Under a prosthetic foot two M5 x 14 button screws come down through a pair of stacked laminate springs, and each needs something to screw into.

Zero is the lower spring's underside. That spring is 2.3 mm thick at the hole, which is 7.2 mm wide. The upper spring above it has a 5.2 mm hole and is 7 mm thick. The screws are 17 mm apart. Each is tightened to 4 N m, which gives about 4 kN, and the laminate must not be crushed or pulled through. The lower spring also has to be located sideways.

The screw's end already stands 4.7 mm below zero, so stay within that. A workshop must be able to hold the part with a spanner. Sweat gets in. Count on 1600 a year.

A plain nut would have only the height under the spring for its thread and would leave the screw loose in a 7.2 mm hole. I let a barrel of 7 mm diameter stand 2 mm up into the hole. It locates the spring and adds thread, so 5 mm is engaged while only 3 mm shows below. The barrel ends 0.3 mm short of the upper spring, so the clamping force goes through the laminate and not through the nut.

The flange is 10.5 mm across. Over the 7.2 mm hole it bears on 46 mm², which is 87 MPa at 4 kN, across the plies. It is 1 mm thick, and below it sits a hexagon of 8 mm for the spanner.

It is 303 stainless, turned and tapped, with the hexagon milled, and then blackened.

CAD program (CadQuery, mm):

```python
"""Spring nut."""

import math
import cadquery as cq

lead_in = 0.3
button_d = 5
barrel_d = 7
barrel_len = 2
nut_flange_d = 10.5
nut_flange_t = 1
nut_af = 8
nut_h = 3


def make_spring_nut():
    """z = 0 is the face that bears on the lower spring's underside. z points down, so the barrel stands up in the hole at negative z."""
    return (
        cq.Workplane("XY")
        .circle(nut_flange_d / 2)
        .extrude(nut_flange_t)
        .faces(">Z")
        .workplane()
        .polygon(6, nut_af / math.cos(math.pi / 6))
        .extrude(nut_h - nut_flange_t)
        .faces("<Z")
        .workplane()
        .circle(barrel_d / 2)
        .extrude(barrel_len)
        .faces("<Z")
        .edges()
        .chamfer(lead_in)
        .faces("<Z")
        .workplane()
        .hole(button_d)
    )


result = make_spring_nut()
```
